This housing closes the sensor space behind a 146 mm square servo motor, to IP65, and carries its two connectors and the earth terminal's M4 screw; we build 3,000 a year. From its front face and the shaft axis, it fits over a 134 mm spigot 6 mm long with an O-ring, clears a shaft tail that ends at 40 mm, is set by a 3 mm pin at (-34.5, 69) and is held by M5 screws at (-40, 63) and its quarter turns, while a cover with a foam gasket goes on behind with M4 screws at (41, 65) and its quarter turns. The connectors stand on top, 73 mm above the axis, 24 mm back and 17.5 mm to each side, each with a 28 mm square base, M3 screws on a 20 mm square and leads that need an 18 mm opening.

Sealing and earthing decide most of this shape. It is die-cast in A380 and left unpainted, so the earth terminal and the M5 screw heads touch bare metal.

At 41 mm long, it reaches 1 mm past the shaft tail. The 134 mm bore has a lead-in so that the O-ring is not cut. Both end faces are machined, and the top is milled flat for the connector gaskets.

The top wall is about 6 mm thick and the M3 holes are 5.5 mm deep. Ribs underneath leave more than 2 mm of metal below each hole, so no screw opens a path for water.

The M5 heads sit in 11.2 mm wells under the cover. The M4 cover threads are 9 mm long and cored out from the front. A lug on the side wall brings the earth screw's face to 21 mm, within reach from the open rear.

CAD program (build123d, mm):

```python
"""Feedback housing.

z runs rearward from its front face, on the shaft axis; y is up, and x is to the right as seen from behind.
Names that end in _X are distances behind the motor's mounting face, which lies 257 mm ahead of this front face.
"""

import math
from build123d import *

BODY = 146
FLAT = 96  # between two corner channels
CHANNEL_R = 11
EDGE_R = 1.2
HOUSING_X = 257
COVER_X = 298
EAR = (40, 63)  # the bolt holes beside the channels
DOWEL_AT = (-34.5, 69)
DOWEL_D = 3
DOWEL_OUT = 2.5
DOWEL_PLAY = 0.2  # the spigots centre, the dowels only clock
STOCK = 0.5  # on machined faces
CAST_R = 1.5
ROOM_D, BAY_W, BAY_SPAN, BAY_R = 134, 64, 138.4, 5  # round room with a bay behind each flat
HOLE_DRAFT = 2.5
EAR_CORE_D = 9
RING_D = 134
RING_L = 6
HOUSING_L = COVER_X - HOUSING_X
HOUSING_DRAFT, HOUSING_ROOM_DRAFT = 0.75, 1.8
RIM_FROM, RIM_TO, RIM_BORE = 6.6, 8.6, 126
RIM_CORE_AT, TOP_CORE_AT, RIM_CORE_D = (28, 68), (20, 68.6), 4
TOP_WALL, TOP_BAY, NOOK_AT, NOOK_D = 6, (-32, 34.5), (40.5, 53.5), 7.4
HOUSING_SEAT, HOUSING_WELL_D, HOUSING_CORE_L = 8, 11.2, 32
EARTH_AT = (-61, 16)
EARTH_FACE = 21
EARTH_LUG_W = 9
COVER_SCREW_AT, EARTH_TAP = (41, 65), 10
LEAD_HOLE_D, LEAD_HOLE_L, BASE_TAP, BASE_DRILL = 18, 10, 4.5, 5.5
PAD_W, PAD_FROM, PAD_END = 6, 64.3, 37.5  # ribs under the top keep the receptacles' screw holes blind
RECEPTACLE_X, RECEPTACLE_Y = 281, 17.5
BASE_PITCH = 20
CLEARANCE = {2: 2.2, 3: 3.4, 4: 4.5, 5: 5.5}  # holes for screws
TAP_DRILL = {3: 2.5, 4: 3.3, 5: 4.2, 6: 5, 10: 8.5}


def pinwheel(x, y):
    """A point, and the same a quarter turn further each time."""
    return [(x, y), (-y, x), (-x, -y), (y, -x)]


SCREW_EARS = pinwheel(-EAR[0], EAR[1])
COVER_SCREWS = pinwheel(*COVER_SCREW_AT)
RIM_CORES = pinwheel(*RIM_CORE_AT) + pinwheel(*RIM_CORE_AT[::-1]) + [(side * TOP_CORE_AT[0], TOP_CORE_AT[1]) for side in (-1, 1)]
BASE_SCREWS = pinwheel(BASE_PITCH / 2, BASE_PITCH / 2)


def circles(places, diameter, z=0):
    with BuildSketch(Plane.XY.offset(z)) as sketch:
        with Locations(*places):
            Circle(diameter / 2)
    return sketch.sketch


def half_section(points):
    """Corners as (radius, z) or (radius, z, fillet), to be revolved about z."""
    with BuildSketch(Plane.XZ) as sketch:
        with BuildLine():
            Polyline(*[p[:2] for p in points], close=True)
        make_face()
        for r, z, radius in (p for p in points if len(p) == 3):
            fillet(sketch.vertices().sort_by_distance((r, z, 0))[0], radius)
    return sketch.sketch


def body_outline(z=0, raised=0, raised_from=-FLAT / 2):
    """The square with a channel in each corner. The top flat may be raised, wholly or in part."""
    with BuildSketch(Plane.XY.offset(z)) as sketch:
        Rectangle(BODY, BODY)
        if raised:
            with Locations((raised_from, BODY / 2)):
                Rectangle(FLAT / 2 - raised_from, raised, align=Align.MIN)
        with GridLocations(FLAT + BODY, FLAT + BODY, 2, 2):
            RectangleRounded(BODY, BODY, CHANNEL_R, mode=Mode.SUBTRACT)
        fillet([v for v in sketch.vertices() if math.hypot(v.X, v.Y) > math.hypot(FLAT, BODY) / 2 - 0.1], EDGE_R)
    return sketch.sketch


def room_outline(z, top=BAY_SPAN / 2, sides=(-BAY_W / 2, BAY_W / 2), top_r=BAY_R, nooks=()):
    """The mouth of a casting's room: the bays keep the wall even behind the flats."""
    with BuildSketch(Plane.XY.offset(z)) as sketch:
        RectangleRounded(BAY_SPAN, BAY_W, BAY_R)
        RectangleRounded(BAY_W, BAY_SPAN / 2, BAY_R, align=(Align.CENTER, Align.MAX))
        with Locations((sides[0], 0)):
            RectangleRounded(sides[1] - sides[0], top, top_r, align=Align.MIN)
        Circle(ROOM_D / 2)
        if nooks:
            with Locations(*nooks):
                Circle(NOOK_D / 2)
        fillet([v for v in sketch.vertices() if abs(math.hypot(v.X, v.Y) - ROOM_D / 2) < 0.01], 2)
    return sketch.sketch


def drafted(sketch, amount, angle):
    """A prism that narrows away from its sketch."""
    with BuildPart() as prism:
        extrude(sketch, amount, dir=(0, 0, 1))
        draft([f for f in prism.faces() if abs(f.normal_at().Z) < 0.5], Plane(sketch.face().center(), z_dir=(0, 0, amount)), angle)
    return prism.part


def roots(part, z, within):
    """The edges that lie on a casting's floor at z or rise from it."""
    return [e for e in part.edges() if any(abs(v.Z - z) < 0.001 and math.hypot(v.X, v.Y) < within for v in e.vertices())]


def housing_casting():
    back = HOUSING_L + STOCK
    with BuildPart() as casting:
        add(drafted(body_outline(back, raised=2 * STOCK), -back - STOCK, HOUSING_DRAFT))
        add(drafted(room_outline(back, BODY / 2 - TOP_WALL + 0.1, TOP_BAY, 3, pinwheel(*NOOK_AT)), RIM_TO - back, HOUSING_ROOM_DRAFT), mode=Mode.SUBTRACT)
        fillet(roots(casting.part, RIM_TO, BODY), CAST_R)
        revolve(half_section([
            (0, -STOCK), (RING_D / 2 - STOCK, -STOCK), (RING_D / 2 - 2 * STOCK, RIM_FROM, 1), (RIM_BORE / 2, RIM_FROM), (RIM_BORE / 2 + 0.4, RIM_TO), (0, RIM_TO),
        ]), mode=Mode.SUBTRACT)
        with BuildSketch(Plane.XY.offset(RIM_FROM)):  # lug for the earth screw
            with Locations(EARTH_AT):
                Circle(EARTH_LUG_W / 2)
                Rectangle(BODY / 2 - 2 + EARTH_AT[0], EARTH_LUG_W, align=(Align.MAX, Align.CENTER))
        extrude(amount=EARTH_FACE - RIM_FROM, taper=HOLE_DRAFT)
        with BuildSketch(Plane.XY.offset(RIM_FROM), mode=Mode.PRIVATE) as foot:
            RectangleRounded(PAD_W, TOP_WALL, CAST_R, align=(Align.CENTER, Align.MIN))
        pad = drafted(foot.sketch, PAD_END - RIM_FROM, 1.5)
        with Locations(*[(side * RECEPTACLE_Y + row * BASE_PITCH / 2, PAD_FROM) for side in (-1, 1) for row in (-1, 1)]):
            add(pad)
        # Cored wells and holes
        extrude(circles(SCREW_EARS, HOUSING_WELL_D, back), HOUSING_SEAT - back, taper=HOUSING_ROOM_DRAFT, mode=Mode.SUBTRACT)
        extrude(circles(SCREW_EARS, CLEARANCE[5] - STOCK, -STOCK), HOUSING_SEAT + STOCK, taper=3, mode=Mode.SUBTRACT)
        extrude(circles(COVER_SCREWS, EAR_CORE_D, -STOCK), HOUSING_CORE_L + STOCK, taper=HOUSING_ROOM_DRAFT, mode=Mode.SUBTRACT)
        extrude(circles(COVER_SCREWS, TAP_DRILL[4] - 0.1, back), HOUSING_CORE_L - back, taper=2.8, mode=Mode.SUBTRACT)
        extrude(circles(RIM_CORES, RIM_CORE_D, -STOCK), RING_L, taper=3, mode=Mode.SUBTRACT)
        extrude(circles([DOWEL_AT], DOWEL_D - STOCK, -STOCK), 2 * DOWEL_OUT, taper=3, mode=Mode.SUBTRACT)
    return casting.part


bore, top = RING_D / 2, Plane.XZ.offset(-BODY / 2)
receptacles = [(side * RECEPTACLE_Y, RECEPTACLE_X - HOUSING_X) for side in (-1, 1)]
screws = [(x + dx, z + dz) for x, z in receptacles for dx, dz in BASE_SCREWS]
with BuildPart() as housing:
    add(housing_casting())
    # Both faces, and the bore with a lead-in for the O-ring
    revolve(half_section([(0, -1), (BODY, -1), (BODY, 0), (bore + 0.4, 0), (bore, 1.1), (bore, RING_L + 0.3), (0, RING_L + 0.3)]), mode=Mode.SUBTRACT)
    split(bisect_by=Plane.XY.offset(HOUSING_L), keep=Keep.BOTTOM)
    # The top is milled flat for the receptacles
    split(bisect_by=top, keep=Keep.TOP)
    extrude(top * circles(receptacles, LEAD_HOLE_D), LEAD_HOLE_L, mode=Mode.SUBTRACT)
    extrude(top * circles(screws, TAP_DRILL[3]), BASE_DRILL, mode=Mode.SUBTRACT)
    extrude(top * circles(screws, 3), BASE_TAP, mode=Mode.SUBTRACT)
    # Housing screws, cover screws, earth screw and dowel
    extrude(circles(SCREW_EARS, CLEARANCE[5]), HOUSING_SEAT, mode=Mode.SUBTRACT)
    extrude(circles(COVER_SCREWS, 4, HOUSING_L), HOUSING_CORE_L - HOUSING_L, mode=Mode.SUBTRACT)
    extrude(circles([EARTH_AT], TAP_DRILL[4], EARTH_FACE), RIM_FROM - EARTH_FACE, mode=Mode.SUBTRACT)
    extrude(circles([EARTH_AT], 4, EARTH_FACE), -EARTH_TAP, mode=Mode.SUBTRACT)
    extrude(circles([DOWEL_AT], DOWEL_D + DOWEL_PLAY), 2 * DOWEL_OUT, mode=Mode.SUBTRACT)

result = housing.part
```
